This panel closes the front of a round robot base and holds a camera's window. Datum: the robot's axis, at the panel's top face; angles from the front.
- It spans 55° to each side, where pointed cover strips, 20 to 24 wide, fill the seams from 29 mm down.
- Fixing: M4 threads in a deck 5 mm below the top face, radius 207, at ±25° and ±47°, driven from above. The same screws hold a 2.7 mm liner on the panel's top face.
- Inside: the deck reaches radius 214, but is cut off straight 205 ahead of the axis; a scanner above it reaches 195. The camera reaches 207 ahead of the axis, with its lenses 27 down.
- Outside: radius 225. A bumper band, inner radius 222, covers everything lower than 146 mm; its floor lies 188 down.
- Window: 2 mm pane, 103 × 40, tapering downward, glued flush. It leans back 9° in a plane 210 ahead of the axis at the top; its upper edge lies 16 down the slope.
- Wiped wet, in scattered ultraviolet light; the band takes the knocks.
- 500 a year.

A curved wall with a flange, a flat and a stepped window seat is a moulding's work. ABS moulds cleanly and takes paint, which keeps the ultraviolet light off it.

The wall is 3 mm thick, 219 mm in radius at the top, and 175 mm deep, so its lower edge hides behind the band. It widens downward by 0.55°, enough draft for the core and cavity to part along the axis. The flange runs in to radius 198, just outside the scanner. Pads 2 mm high under its four screw holes make up the distance to the deck.

The flat leans back as the pane does and fades into the round wall about 60 mm down. The window's rebate faces forward, across the mould's pull, so a slide forms it. It is 2 mm deep with 0.3 mm of play at its floor, which the slide's draft opens to 0.65 mm at the face, and a ledge behind carries the glue. The sprue stands on the flange, out of sight under the liner, and is cut flush so that the liner lies flat.

The part in CadQuery (millimetres):

```python
"""Front skirt."""

import math
import cadquery as cq

SIDES = (-1, 1)
CLEAR = {3: 3.4, 4: 4.5, 5: 5.5, 6: 6.6}  # clearance holes
WALL = 3
DRAFT = 0.55  # deep moulded walls
SKIRT_PAD = 2  # pads under the skirt's flange
BASE_R = 225
SKIRT_R, SKIRT_H, SKIRT_FLANGE_R = 219, 175, 198
SEAM_ANGLE, STRIP_W, STRIP_TIP, STRIP_POINT = 55, 22, -29, 9
FACET_Y, FACET_LEAN = 210, 9
WINDOW_DROP, WINDOW_W, WINDOW_APEX, WINDOW_R, WINDOW_T = 16, 114, 60, 44, 2
SKIRT_SCREW_R, SKIRT_SCREW_ANGLES = 207, (25, 47, 313, 335)
PANE_PLAY = 0.3  # round the glued pane, at the rebate's floor


def sin(a):
    return math.sin(math.radians(a))


def cos(a):
    return math.cos(math.radians(a))


def tan(a):
    return math.tan(math.radians(a))


def polar(r, angle):
    """A place at that radius; the angle counts from the front toward +x."""
    return (r * sin(angle), -r * cos(angle))


SKIRT_BOLTS = [polar(SKIRT_SCREW_R, a) for a in SKIRT_SCREW_ANGLES]
FACET = cq.Plane(origin=(0, -FACET_Y, 0), xDir=(1, 0, 0), normal=(0, -cos(FACET_LEAN), sin(FACET_LEAN)))
WINDOW = cq.Plane(origin=FACET.toWorldCoords((0, -WINDOW_DROP, 0)), xDir=FACET.xDir, normal=FACET.zDir)


def skirt_body(depth):
    """The skirt's drum with its front facet, that deep under the outside."""
    r = SKIRT_R - depth
    drum = (
        cq.Workplane("XZ")
        .polyline([(0, -SKIRT_H), (r + SKIRT_H * tan(DRAFT), -SKIRT_H), (r + depth * tan(DRAFT), -depth), (0, -depth)])
        .close()
        .revolve(360, (0, 0, 0), (0, 1, 0))
    )
    front = cq.Workplane(FACET).workplane(offset=-depth).rect(600, 600).extrude(100)
    return drum.cut(front)


def arrow():
    """The outline of a seam strip, pointed at the top."""
    half = STRIP_W / 2
    foot, shoulder = half + (SKIRT_H + STRIP_TIP) * tan(DRAFT) - 0.6, STRIP_TIP - STRIP_POINT
    return [(-foot, -SKIRT_H), (foot, -SKIRT_H), (half - 0.8, shoulder), (0, STRIP_TIP), (0.8 - half, shoulder)]


def skirt_panel():
    """The front one of three panels. Their screws are driven from above; with the band off, each slides out on its own."""
    shell = (
        skirt_body(0)
        .cut(skirt_body(WALL))
        .cut(cq.Workplane("XY").circle(SKIRT_FLANGE_R).extrude(2 * WALL, both=True))
    )
    slit = [(-0.45, STRIP_TIP - 5), (0.45, STRIP_TIP - 5), (0.1, 1), (-0.1, 1)]
    for side in SIDES:
        a = side * SEAM_ANGLE
        seam = cq.Plane(origin=(0, 0, 0), xDir=(cos(a), sin(a), 0), normal=(*polar(1, a), 0))
        for outline in (arrow(), slit):
            shell = shell.cut(cq.Workplane(seam).polyline(outline).close().extrude(BASE_R + 5))

    pad = cq.Solid.makeCone(4.4, 4.6, SKIRT_PAD)
    pads = (
        cq.Workplane("XY", origin=(0, 0, -WALL - SKIRT_PAD))
        .pushPoints(SKIRT_BOLTS)
        .eachpoint(lambda loc: pad.moved(loc), True)
    )
    holes = cq.Workplane("XY").pushPoints(SKIRT_BOLTS).circle(CLEAR[4] / 2).extrude(4 * WALL, both=True)
    return shell.solids("<Y").union(pads).cut(holes)


def shield(grow):
    corners = [(-WINDOW_W / 2, 0), (0, -WINDOW_APEX), (WINDOW_W / 2, 0), (-WINDOW_W / 2, 0)]
    outline = (
        cq.Sketch()
        .polygon(corners)
        .vertices(">Y")
        .fillet(4)
        .reset()
        .vertices("<Y")
        .fillet(WINDOW_R)
        .reset()
    )
    return outline.faces().val().outerWire().offset2D(grow)[0]


def window_seat(reach):
    """The window's rebate, with draft for a level slide, and the opening behind it."""
    pocket = cq.Workplane("XY")
    for floor, play, depth in ((WINDOW_T, PANE_PLAY, reach), (WALL, -2.5, WALL)):
        sections = [
            shield(play + out * tan(FACET_LEAN + 1)).moved(
                cq.Location(WINDOW) * cq.Location(cq.Vector(0, 0, out - floor))
            )
            for out in (0, depth)
        ]
        pocket = pocket.add(cq.Solid.makeLoft(sections, True))
    return pocket.combine()


result = skirt_panel().cut(window_seat(10))
```
